A gearbox with a pinion hangs under a 25 mm plate and drives a large gear wheel. I need the flange between gearbox and plate, and it must let a fitter move the pinion 0.5 mm towards or away from the wheel to set backlash.

Take the wheel's axis as zero, with y towards the pinion, whose nominal centre is (0, 232.5). The plate has a 100 mm bore centred at (2, 232.5), with four M10 threads at radius 93 around it, at -30, 20, 160 and 210 degrees from x. The gearbox has a 160 body, a 130 × 5 spigot, eight M10 threads on a 145 circle starting at 22.5 degrees, and an 80 nose that ends 15 up inside the plate's bore. Its face must sit 20 below the plate.

The pinion pushes sideways with up to 16.4 kN, and the gearbox reacts with 577 N m. 120 a year, greasy surroundings.

The plate's bore is 2 mm to one side of the pinion, so turning the flange in that bore moves the pinion in or out: 2 × sin 15° = 0.52 mm for 15° either way. Four slots of ±15° at radius 93 allow it.

The flange is turned from C45, 206 across and 20 thick. Its 100 mm spigot takes the 16.4 kN, so the clamp screws resist only tipping and turning. The turning moment is 577 N m plus 11 from the offset. Four M10 at about 26 kN each, with friction of 0.12, hold 1,160 N m.

The gearbox recess is milled 2 mm off centre. The 86 bore still clears the nose by 1 mm there. The eight gearbox screws are sunk 10.5 deep, because their heads lie against the plate. At radius 93, 20 mm washers just clear the gearbox body and end at the flange's rim.

CAD program (build123d, mm):

```python
"""Eccentric flange, spigot up. The origin is the axis of the plate's bore, (2, 232.5) from the wheel's axis, at the gearbox's face."""

import math
from collections import namedtuple
from build123d import *

ADD, CUT = Mode.ADD, Mode.SUBTRACT
UP = (0, 0, 1)
DOWN = (0, 0, -1)
PITCH = {3: 0.5, 4: 0.7, 6: 1, 8: 1.25, 10: 1.5, 12: 1.75, 14: 2, 16: 2, 20: 2.5}
TAP_DRILL = {3: 2.5, 4: 3.3, 6: 5, 8: 6.8, 10: 8.5, 12: 10.2, 14: 12, 16: 14}
CLEAR = {3: 3.2, 4: 4.5, 6: 6.6, 8: 9, 10: 11, 12: 13.5, 14: 15.5, 20: 22}
COUNTERBORE = {6: (11, 6.5), 8: (15, 9), 10: (18, 10.5), 12: (20, 12.5)}
Drilling = namedtuple("Drilling", "at along d depth through tap pitch thread ream bore", defaults=(True, 0, 0, 0, False, None))


def sin(angle):
    return math.sin(math.radians(angle))


def cos(angle):
    return math.cos(math.radians(angle))


def polar(radius, angle):
    return radius * cos(angle), radius * sin(angle)


def circle_of(d, count, z, start=0):
    return [(*polar(d / 2, start + 360 * k / count), z) for k in range(count)]


def drilled(points, d, depth, along=DOWN, **more):
    return [Drilling(p, along, d, depth, **more) for p in points]


def clearance(points, size, depth, along=DOWN, sunk=False):
    return drilled(points, CLEAR[size], depth, along, bore=COUNTERBORE[size] if sunk else None)


def tapped(points, size, thread, along=DOWN, through=False, fine=None):
    """A blind hole is drilled three pitches deeper than its thread."""
    pitch = fine or PITCH[size]
    return drilled(points, size - fine if fine else TAP_DRILL[size], thread if through else thread + 3 * pitch, along,
                   through=through, tap=size, pitch=pitch, thread=thread)


def level(holes, z):
    """The same pattern on another face."""
    return [(*hole.at[:2], z) for hole in holes]


FIT = 0.04  # comes off a spigot or shaft that slips into its bore
LEAD = 1  # lead-in chamfer
PLANET_SPIGOT = 130
PLANET_SPIGOT_H = 5
PLANET_TAPS = tapped(circle_of(145, 8, 0, 22.5), 10, 20)
ECCENTRIC_D, ECCENTRIC_T, ECCENTRIC_SPIGOT, ECCENTRIC_SPIGOT_H, ECCENTRIC_BORE, ECCENTRICITY = 206, 20, 100, 12, 86, 2
ECCENTRIC_SLOT_R = 93
ECCENTRIC_SLOTS = (-30, 20, 160, 210)
ECCENTRIC_SWING = 15
ECCENTRIC_HOLES = clearance([(x - ECCENTRICITY, y, z) for x, y, z in level(PLANET_TAPS, ECCENTRIC_T)], 10, ECCENTRIC_T, sunk=True)
Section = namedtuple("Section", "outside inside lead", defaults=((), LEAD))
ECCENTRIC_SECTION = Section([(ECCENTRIC_D, 0, ECCENTRIC_T), (ECCENTRIC_SPIGOT - FIT, ECCENTRIC_T, ECCENTRIC_T + ECCENTRIC_SPIGOT_H)],
                            [(ECCENTRIC_BORE, 0, ECCENTRIC_T + ECCENTRIC_SPIGOT_H)])


def rod(d, z0, z1, mode=ADD):
    with Locations((0, 0, (z0 + z1) / 2)):
        Cylinder(d / 2, abs(z1 - z0), mode=mode)


def drill(holes):
    cutters = []
    for hole in holes:
        steps = [(hole.d, hole.depth), (hole.tap, hole.thread), hole.bore or (0, 0)]
        cutters.append([Solid.make_cylinder(d / 2, depth, Plane(hole.at, z_dir=hole.along)) if d else None for d, depth in steps])
    for stage in reversed(list(zip(*cutters))):
        if any(stage):
            add([cutter for cutter in stage if cutter], mode=CUT)


def skin(steps, lead, way):
    """The corners (diameter, z) of a stepped outside (way 1) or bore (way -1), every proud edge chamfered."""
    points = []
    for k, (d, z0, z1) in enumerate(steps):
        proud = [lead and (not 0 <= n < len(steps) or way * (d - steps[n][0]) > 2 * lead) for n in (k - 1, k + 1)]
        points += [(d - 2 * way * lead, z0), (d, z0 + lead)] if proud[0] else [(d, z0)]
        points += [(d, z1 - lead), (d - 2 * way * lead, z1)] if proud[1] else [(d, z1)]
    return points


def turn(shape):
    outside = skin(shape.outside, shape.lead, 1)
    inside = skin(shape.inside, shape.lead, -1) or [(0, outside[0][1]), (0, outside[-1][1])]
    with BuildSketch(Plane.XZ) as half:
        Polygon(*[(d / 2, z) for d, z in outside + inside[::-1]], align=None)
    revolve(half.sketch, Axis.Z)


def eccentric_slot(angle):
    with BuildSketch() as slot:
        with BuildLine(mode=Mode.PRIVATE) as middle:
            CenterArc((0, 0), ECCENTRIC_SLOT_R, angle - ECCENTRIC_SWING, 2 * ECCENTRIC_SWING)
        SlotArc(middle.edge(), CLEAR[10])
    return slot.sketch


with BuildPart() as flange:
    turn(ECCENTRIC_SECTION)
    with Locations((-ECCENTRICITY, 0)):
        rod(PLANET_SPIGOT, 0, PLANET_SPIGOT_H + 1, CUT)
    for angle in ECCENTRIC_SLOTS:
        extrude(eccentric_slot(angle), ECCENTRIC_T, dir=UP, mode=CUT)
    drill(ECCENTRIC_HOLES)

result = flange.part
```
